- Keeps twelve machine-wound coils off the end of a motor's iron stack, and carries the board that joins them. The same piece serves both ends: 12,000 a year.
- Datum: end of the iron, motor axis.
- Iron: bore 62 mm; poles 9 mm wide at 15° + 30° steps; shoes end at 34.5 from the axis, slots at 45.5. Holes of 3.1 mm on R49 at 45°, 195° and 255°.
- Coil ends rise 8.2 mm. Tails of 0.95 mm wire leave at 35.1 and 45.5 from the axis, on each pole's middle line, and end 11.3 mm up.
- Board: 1.6 mm thick, 2.5 mm holes over those in the iron; its near face at most 10 mm up. It must find its place before the tails meet their holes.
- The end cap's lands enter the bore at 15° + 60° steps. Bosses 6.6 mm across stand on R31 at 30°, 150°, 210° and 330°.
- A magnetic rotor is slid in past this part, 0.1 mm from the iron.
- 325 V; winding at about 115 °C.

Twelve saddles, guards and wire forks in one piece mean injection moulding. PA6-GF30 V0 stands the winding's heat and resists flame. Everything is drafted away from the face on the iron, where the mould parts, but for the pads round the pegs, which at 1.4 mm are low enough to release straight.

A saddle 2.5 mm high with rounded edges lifts each coil over its pole. Guards and an outer ring, 8.7 mm high, hold the coil ends between them and carry the board just above their 8.2 mm. The guards are 12.5 mm wide, which leaves about 0.4 mm to the cap's bosses.

Each pole has two forks with 1 mm slots, in which the winder leaves the tails standing under the board's holes.

Three 2.9 mm pegs enter the iron, and 2.4 mm studs above them enter the board. They are unevenly spaced, so both fit one way only. The studs stand 4.2 mm above the ring, so they end 1.6 mm above the tails and catch the board first.

On the six poles without cap lands, ramps lean from 32.9 to 31.05 mm radius and lead the rotor into the bore.

The model, in build123d:

```python
"""End insulator. Lies on the stack at z = 0: a ring, and for each pole a saddle and a guard that keep the coil off the iron"""

from math import cos, radians, sin, tan
from build123d import *

DRAFT_OUT = 1
DRAFT_IN = 2.5
LANDS = 6
BORE_D = 62
POLES = 12
POLE_ANGLE = 15
POLE_W = 9
SHOE_BACK = 34.5
SLOT_BOTTOM = 45.5
PEG_R = 49
PEG_ANGLES = (45, 195, 255)
PEG_D = 2.9
PEG_L = 4
STUD_D = 2.4
STUD_L = 4.2
STUD_POST_W = 2.8
INSULATOR_WALL, INSULATOR_H, INSULATOR_DRAFT, SADDLE_H, SADDLE_R, GUARD_W, FUNNEL_PLAY = 1.4, 8.7, 0.8, 2.5, 1.5, 12.5, 0.05
FORKS, FORK_W, FORK_SLOT = ((34, 35.9), (45, 47.4)), 3.2, 1  # radial ends of the inner and the outer fork
TAIL_R = (35.1, 45.5)
SLOT_HALF = 180 / POLES
UP = (Align.CENTER, Align.CENTER, Align.MIN)


def polar(r, angle):
    return r * cos(radians(angle)), r * sin(radians(angle))


def lean(depth, draft):
    return depth * tan(radians(draft))


PEGS = [polar(PEG_R, a) for a in PEG_ANGLES]
POLE_ANGLES = [POLE_ANGLE + k * 360 / POLES for k in range(POLES)]


def drafted(sketch, z0, z1, draft, radius=0):
    """The sketch at z0, drawn to z1 and narrowing by the draft, with its far edge rounded."""
    with BuildPart() as solid:
        for face in sketch.faces():
            face = face if face.normal_at().Z * (z1 - z0) > 0 else -face
            extrude(Pos(0, 0, z0) * face, amount=abs(z1 - z0), taper=draft)
        if radius:
            fillet(solid.edges().group_by(Axis.Z)[-1 if z1 > z0 else 0], radius)
    return solid.part


def pin(d, z0, z1, draft=DRAFT_IN, radius=0):
    """A drafted boss or core pin, d across at z0."""
    with BuildSketch() as section:
        Circle(d / 2)
    return drafted(section.sketch, z0, z1, draft, radius)


def widening(sketch, z0, z1, draft=1.5):
    """The sketch at z0, growing by the draft toward its root at z1."""
    with BuildSketch() as root:
        add(sketch)
        offset(amount=lean(abs(z1 - z0), draft))
    return drafted(root.sketch, z1, z0, draft)


corner = cos(radians(SLOT_HALF))
with BuildSketch() as outside:
    RegularPolygon((SLOT_BOTTOM + INSULATOR_WALL + 0.1) / corner, POLES, rotation=POLE_ANGLE - SLOT_HALF)
    fillet(outside.vertices(), 6)
with BuildSketch() as inside:
    RegularPolygon(SLOT_BOTTOM / corner, POLES, rotation=POLE_ANGLE - SLOT_HALF)
with BuildSketch() as guard:
    with Locations((SHOE_BACK - INSULATOR_WALL / 2 - 0.05, 0)):
        Rectangle(INSULATOR_WALL + 0.1, GUARD_W)
with BuildSketch() as forks:
    for r0, r1 in FORKS:
        with Locations(((r0 + r1) / 2, 0)):
            Rectangle(r1 - r0, FORK_W)
with BuildSketch() as slots, Locations((sum(TAIL_R) / 2, 0)):
    Rectangle(TAIL_R[1] - TAIL_R[0] + FORK_SLOT, FORK_SLOT)
with BuildSketch() as post:
    Circle(STUD_POST_W / 2)
    Rectangle(PEG_R - FORKS[1][1] + 0.5, STUD_POST_W, align=(Align.MAX, Align.CENTER))
with BuildPart() as ramp:
    back = SHOE_BACK - INSULATOR_WALL / 2
    for z, nose in ((0, BORE_D / 2 + FUNNEL_PLAY), (INSULATOR_H, SHOE_BACK - INSULATOR_WALL - 0.2)):
        with BuildSketch(Plane.XY.offset(z)), Locations((back, 0)):
            Rectangle(back - nose, INSULATOR_WALL - 2 * lean(z, INSULATOR_DRAFT), align=(Align.MAX, Align.CENTER))
    loft(ruled=True)
with BuildPart() as pole:
    with BuildSketch(Plane.YZ.offset(SHOE_BACK - INSULATOR_WALL / 2)) as saddle:
        Trapezoid(POLE_W, SADDLE_H, 90 - DRAFT_OUT, align=(Align.CENTER, Align.MIN))
        fillet(saddle.vertices().group_by(Axis.Y)[-1], SADDLE_R)
    extrude(amount=SLOT_BOTTOM - SHOE_BACK + INSULATOR_WALL)
    add(drafted(guard.sketch, 0, INSULATOR_H, INSULATOR_DRAFT))
with BuildPart() as insulator:
    add(drafted(outside.sketch, 0, INSULATOR_H, INSULATOR_DRAFT))
    add(widening(inside.sketch, 0, INSULATOR_H, INSULATOR_DRAFT), mode=Mode.SUBTRACT)
    with PolarLocations(0, POLES, POLE_ANGLE):
        add(pole.part)
        # Two forks a pole, in whose slots the winder leaves the coil's tails standing under the board's holes
        add(drafted(forks.sketch, 0, INSULATOR_H, INSULATOR_DRAFT))
        add(widening(slots.sketch, SADDLE_H, INSULATOR_H, INSULATOR_DRAFT), mode=Mode.SUBTRACT)
    # Ramps on the poles between the cap's lands lead the rotor into the bore
    with PolarLocations(0, POLES - LANDS, POLE_ANGLES[1]):
        add(ramp.part)
    # Pegs go into the stack, and the studs over them into the connection board, before its holes meet the tails
    with Locations(*[Location((x, y, 0), (0, 0, a)) for (x, y), a in zip(PEGS, PEG_ANGLES)]):
        with Locations((-0.6, 0, 0)):
            Box(PEG_D + 2.6, PEG_D + 2, INSULATOR_WALL, align=UP)
        add(pin(PEG_D, 0, -PEG_L, DRAFT_OUT, 0.5))
        add(drafted(post.sketch, 0, INSULATOR_H, INSULATOR_DRAFT))
        add(pin(STUD_D, INSULATOR_H, INSULATOR_H + STUD_L, INSULATOR_DRAFT, 0.8))

result = insulator.part
```
